A hand-turned jack for brake pistons needs 8,000 of these a year: the stud ties one pressure plate to a turning coupler and travels 12.5 mm out of it. Measured from the plate's inner face with the jack closed, the coupler's end face is at 1 mm and is the closed stop, its M16 × 1.5 left-hand thread runs from 1 to 8 mm, and the stud's far end must carry a 7 mm long M8 × 1 right-hand stop nut with its flange at 20.5 mm, inside a bore that ends at 28 mm. The plate is 4 mm thick with a 7.5 mm square hole (corner radius 1.5) and a 90° countersink 11 mm wide in its far face, which must stay flush; the stud bears 5 kN at 25 mm off its axis and 7.3 kN of pull on the nut, in grease and brake dust.

Bending governs: 5 kN at 25 mm is 125 N m. Behind the collar the thread needs a relief, and I make it a full round of 1.5 mm radius, 14 mm across at its bottom. The stress there is 125,000 / 269 + 5,000 / 154 = 497 MPa.

The plate end must be soft, because it is riveted flush into the countersink. So the steel is 23MnB4, a cold-heading grade, with only the collar, neck and jack thread induction-hardened to 32 HRC, 1.5 mm deep at the neck. That skin yields at about 800 MPa. The core under it sees 397 against 450, a margin of only 1.1.

The collar, 20 × 1 mm, backs the plate and meets the coupler when closed. The jack thread ends at 20.5 mm, where the nut's flange seats. The M8 tip starts with a 6.6 mm relief that takes the nut's pull at 7,300 / 34 = 214 MPa. The stud is turned from drawn bar, and its square milled.

The part in OpenSCAD (millimetres):

```openscad
// Small stud. The collar bears on the plate at z = 0.

$fn = 96;
eps = 0.01;

STROKE = 25;
SMALL_D = 16;
THREAD_CHAMFER = 1;
EDGE = 0.5;
PLATE_T = 4;
SINK_D = 11;
SINK_RIM = 0.4;  // each stud is riveted flush into a countersink; the rim of its head lies this much lower
SQUARE = 7.5;  // the square spigot under that head keys the plate
SQUARE_R = 1.5;
COLLAR_D = 20;  // backs the plate and is the closed stop
COLLAR_T = 1;
NECK_D = 14;  // fully rounded relief, at the thread's root
NECK_R = 1.5;
NUT_L = 7;  // the coupler's small thread
SMALL_L = COLLAR_T + NUT_L + STROKE / 2;
TIP_D = 8;
TIP_L = 7;
TIP_NECK_D = 6.6;
TIP_NECK_W = 1.5;

// A stud's square end, below z = 0, riveted into the plate.
module spigot() {
    rim = SINK_D / 2 - SINK_RIM;

    translate([0, 0, -PLATE_T])
        linear_extrude(PLATE_T + eps)
            offset(r = SQUARE_R)
                square(SQUARE - 2 * SQUARE_R, center = true);

    // head
    rotate_extrude()
        polygon([
            [0, -PLATE_T],
            [rim - SINK_RIM, -PLATE_T],
            [rim, SINK_RIM - PLATE_T],
            [0, SINK_D / 2 - PLATE_T]
        ]);
}

module stud() {
    r = SMALL_D / 2;
    relief = NECK_D / 2 + NECK_R;
    tip = TIP_D / 2;
    neck = TIP_NECK_D / 2;
    end = SMALL_L + TIP_L;

    // the relief's arc runs from the collar, round the neck, to the thread
    relief_start = 270;
    relief_end = acos((r - relief) / NECK_R);
    steps = ceil($fn * (relief_start - relief_end) / 360);

    rotate_extrude()
        polygon([
            [0, 0],
            [COLLAR_D / 2, 0],
            [COLLAR_D / 2, COLLAR_T],
            each [
                for (i = [0:steps])
                    let (a = relief_start + (relief_end - relief_start) * i / steps)
                        [relief + NECK_R * cos(a), COLLAR_T + NECK_R + NECK_R * sin(a)]
            ],
            [r, SMALL_L - THREAD_CHAMFER],
            [r - THREAD_CHAMFER, SMALL_L],
            [neck, SMALL_L],
            [neck, SMALL_L + TIP_NECK_W],
            [tip, SMALL_L + TIP_NECK_W],
            [tip, end - EDGE],
            [tip - EDGE, end],
            [0, end]
        ]);
}

union() {
    stud();
    spigot();
}
```
